Four pins join a grab's closing cylinder to the levers of its shells. Each goes into a fork from outside.

Zero is the fork's outer seat, a flat face of 84 mm; depths run inward. The outer cheek reaches 15 mm and the slot 48 mm. The inner cheek ends at 64.5 mm. Both cheeks have 35 mm bores. In the slot sits the lever's hardened steel bush, from 17 to 46 mm, which turns on the pin by about 73° and wants grease at its middle. The seat has two M10 tapped holes, 32 mm either side of the pin's axis. The cylinder's barrel passes 21 mm beyond the inner cheek, so nothing can be fitted from that side.

Each pin carries 74 kN in normal work and 91 kN at the highest oil pressure. It must stay put and come out with hand tools. Quantity: 1,600 a year, for outdoor work in mud.

With a cheek on each side the pin is in double shear. At 91 kN each cheek takes 45.5 kN. The arm from cheek to bush is about 17 mm, so a 34.94 mm pin bends at roughly 185 MPa and shears at 47 MPa. 42CrMo4 carries that, and its running face can be hardened and ground against the steel bush.

The shank is 63 mm long and stops 1.5 mm inside the inner cheek, clear of the cylinder.

An 82 mm flange, 5 mm thick, fills the seat. Two M10 screws through it stop the pin from turning and from walking out; with them removed, the nipple is unscrewed and a slide hammer in its M10 x 1 hole, which has 8 mm of thread, draws the pin outward. Journal and flange are turned in one piece.

A nipple sits in a recess 4 mm deep and stays lower than the screw heads. A 6 mm drilling and a 4 mm cross hole bring grease to 31.5 mm, the bush's middle.

The model, in build123d:

```python
"""Yoke pin; the yoke is the fork.

z = 0 is the fork's outer seat and z points outward, so depths into the fork are negative.
LEVER_Y, YOKE_SEAT and YOKE_IN are measured from the cylinder's axis: middle of the bush, outer seat, inner end of the inner cheek.
"""

import math
from build123d import *

RUN = 0.06  # least play of a pin in its bush or bore, off the pin
LEAD = 1  # chamfer on the flange's outer edge
LEVER_Y = 104
PIN_D = 35
YOKE_SEAT = 135.5
YOKE_IN = 71
FLANGE_D, FLANGE_T, FLANGE_SCREW_R, FLANGE_RECESS_D, FLANGE_RECESS_H = 82, 5, 32, 28, 4
BELOW = (Align.CENTER, Align.CENTER, Align.MAX)


def turned(profile, axis=Axis.Z):
    """The solid of revolution of (radius, length) points."""
    with BuildPart() as part:
        with BuildSketch(Plane.XZ):
            Polygon(*[(r, z) if axis == Axis.Z else (z, r) for r, z in profile], align=None)
        revolve(axis=axis)
    return part.part


def drilling(at, way, d, depth, point=118):
    """The room that a drill leaves: full diameter to depth, then its point."""
    tip = d / 2 / math.tan(math.radians(point / 2))
    return Plane(at, z_dir=way).location * turned([(0, -2), (d / 2, -2), (d / 2, depth), (0, depth + tip)])


def tapping(at, way, d, pitch, thread, depth):
    """A blind tapped hole: the thread at its major diameter, and the core hole beyond."""
    core = d - pitch
    return Plane(at, z_dir=way).location * turned([(0, -2), (d / 2, -2), (d / 2, thread), (core / 2, thread), (core / 2, depth), (0, depth + 0.3 * core)])


def grease_way(seat, reach, d):
    """A nipple's M10 x 1 hole from z = seat, and the way from it to the middle of a pin's bush at z = reach."""
    with BuildPart() as way:
        add(tapping((0, 0, seat), (0, 0, -1), 10, 1, 8, 12))
        add(drilling((0, 0, seat), (0, 0, -1), 6, seat - reach + 3))
        add(drilling((0, d / 2, reach), (0, -1, 0), 4, d / 2))
    return way.part


YOKE_PIN_L = YOKE_SEAT - YOKE_IN - 1.5
YOKE_PIN = [(0, -YOKE_PIN_L), (PIN_D / 2 - 1.5, -YOKE_PIN_L), ((PIN_D - RUN) / 2, 1.5 - YOKE_PIN_L), ((PIN_D - RUN) / 2, 0),
            (FLANGE_D / 2, 0), (FLANGE_D / 2, FLANGE_T - LEAD), (FLANGE_D / 2 - LEAD, FLANGE_T), (0, FLANGE_T)]

with BuildPart() as pin:
    add(turned(YOKE_PIN))
    with Locations((0, 0, FLANGE_T)):
        Cylinder(FLANGE_RECESS_D / 2, FLANGE_RECESS_H, align=BELOW, mode=Mode.SUBTRACT)
        with GridLocations(2 * FLANGE_SCREW_R, 0, 2, 1):
            Hole(11 / 2)
    add(grease_way(FLANGE_T - FLANGE_RECESS_H, LEVER_Y - YOKE_SEAT, PIN_D), mode=Mode.SUBTRACT)

result = pin.part
```
